The incoming mains cable for one phase ends deep in the cabinet, behind the level of the switch links. I need a conductor for 300 A between the two.

Origin: the M10 joint with the link; x right, z forward, in mm, all at one height.
- Joint: a 25 mm round spacer bears on the front at z = 5. The bolt comes from the front, and nobody can hold a nut behind.
- Post M6 at x = 123, top at z = 0, on an earthed plate whose edge is at x = 137.
- Post M6 at x = 176, top at z = −42.
- Cable stud M10, pressed in at x = 204; lug seat at z = −37.
- The next phase runs parallel, its upper edge 25 below the origin.

An insulating sleeve will cover x = 18 to 108. Air gaps: 8 mm. Cable force: 150 N. 500 a year.

All points lie at one height, so a straight strip with two bends will do. At 30 × 5 mm it carries 300 / 150 = 2.0 A/mm², or 2.6 beside the first post's 6.6 mm hole. It clears the next phase by 10 mm.

The strip runs flat past the earthed plate's edge and drops 42 mm at x = 147, 10 mm from that edge. The inside bend radius is 6 mm. It then runs flat again over the second post to the stud, and ends 15 mm beyond it.

The second post is only 28 mm from the stud. At its 7 mm hole 150 N gives 150 × 28 / (23 × 5² / 6) = 44 MPa.

At the joint a 14 mm reamed hole takes a pressed-in nut, so the bolt is tightened from the front alone. The sleeved length is left plain. The copper is laser cut, bent and tinned for lasting joints.

The model, in CadQuery:

```python
"""Mains bar L1."""

import cadquery as cq

POLE_X, BAR_W, BOLT = -14.5, 30, 10
SWITCH_X = -194.5
BAR_T = 5
PLATE_DEPTH = 86
POST_X = -86
LOW_POST = 20
CLEAR = {4: 4.5, 5: 5.5, 6: 6.6, 8: 9, 10: 11}  # holes for screws
PRESS_NUT = {8: (10.5, 12.7, 5.5), 10: (14, 17.4, 7.5)}  # hole, body, height
BAR_END = 15  # from a lug's stud M8 or M10
LUG_STUD, FIRST_LANE, LANE_PITCH = 10, -45, 40
JOGGLE, DROP_X, BAR_BEND_R = 20, -62, 6  # mains and load first drop behind the plate
END_POST_HOLE, PAD_POST_IN = 7, 28  # a post stands beside each stud: under the pad of mains L1
POST_BRACKET_DEPTH = 24
REAR_TIER = POST_BRACKET_DEPTH + LOW_POST + JOGGLE + BAR_T

x = SWITCH_X + POLE_X
w, run = BAR_W / 2, FIRST_LANE + LANE_PITCH - x
post, drop, tip = run - PAD_POST_IN, DROP_X - x, run + BAR_END
pad = REAR_TIER - BAR_T - PLATE_DEPTH - LOW_POST

near = [(-w, 0), (drop, 0), (drop, pad), (tip, pad)]
far = [(-w, BAR_T), (drop + BAR_T, BAR_T), (drop + BAR_T, pad + BAR_T), (tip, pad + BAR_T)]
Nearest = cq.selectors.NearestToPointSelector

part = (
    cq.Workplane("XZ", origin=(0, w, 0))
    .polyline(near + far[::-1])
    .close()
    .extrude(BAR_W)
    # inside of the bends, then outside
    .edges(Nearest((drop, 0, 0)) + Nearest((drop + BAR_T, 0, pad + BAR_T)))
    .fillet(BAR_BEND_R)
    .edges(Nearest((drop + BAR_T, 0, BAR_T)) + Nearest((drop, 0, pad)))
    .fillet(BAR_BEND_R + BAR_T)
    # corners of both ends
    .edges("|Z")
    .edges("<X or >X")
    .fillet(2)
)

result = (
    part.copyWorkplane(cq.Workplane("XY", origin=(0, 0, BAR_T)))
    .pushPoints([(0, 0)])
    .hole(PRESS_NUT[BOLT][0])
    .pushPoints([(POST_X - x, 0)])
    .hole(CLEAR[6])
    .pushPoints([(post, 0)])
    .hole(END_POST_HOLE)
    .pushPoints([(run, 0)])
    .hole(LUG_STUD)
)
```
